The splash guard of a grinding machine is a 3 mm steel sheet, 355 mm wide, that stands upright and then leans back toward the machine's head. This part stiffens the guard's free left edge, where people push against it, and stops spray from creeping round that edge. In the plane of the edge, with y toward the head and z above the floor, the sheet's inner face rises at y 50 to z 1,405, bends with an inside radius of 4 mm, and slopes to y 285, z 1,580. Allow for a 100 N push at the upper end. Coolant and grit run down the inside all day. The guard is painted after assembly, and 40 are made a year.

A push of 100 N square to the top of the 293 mm slope would bend the bare slope about 5 mm from the bend up, since its section has only 800 mm⁴. The upright gives as well, and below the cheek's foot it stays as limber as before. A web on edge under the slope is far stiffer. At its narrowest it is 45 mm high measured upright, 36 mm square to the slope, which in 3 mm steel gives about 11,700 mm⁴.

So the cheek is a flat strip of S235, laser-cut and welded to the guard's inner face; the same steel and thickness weld to the sheet without trouble. Its upper edge follows the slope, and its corner is rounded to 4 mm to fit the bend.

It runs 45 mm down the upright too, so the web ties both sides of the bend together. The foot is 30 mm wide. A full triangle would only add weight, so the lower edge runs up nearly parallel to the slope.

The part in CadQuery (millimetres):

```python
"""Guard cheek."""

import cadquery as cq

SHEET = 3  # the cheek's open edges are dressed 0.3 by hand before painting, and drawn sharp
FRONT_GUARD = [(50, 1405), (285, 1580)]

(y0, z0), (y1, z1) = FRONT_GUARD
result = (
    cq.Workplane("YZ")
    .polyline([(y0, z0 - 45), (y0, z0), (y1, z1), (y1, z1 - 45), (y0 + 30, z0 - 45)])
    .close()
    .extrude(SHEET)
    .edges(cq.selectors.NearestToPointSelector((SHEET / 2, y0, z0)))
    .fillet(4)
)
```
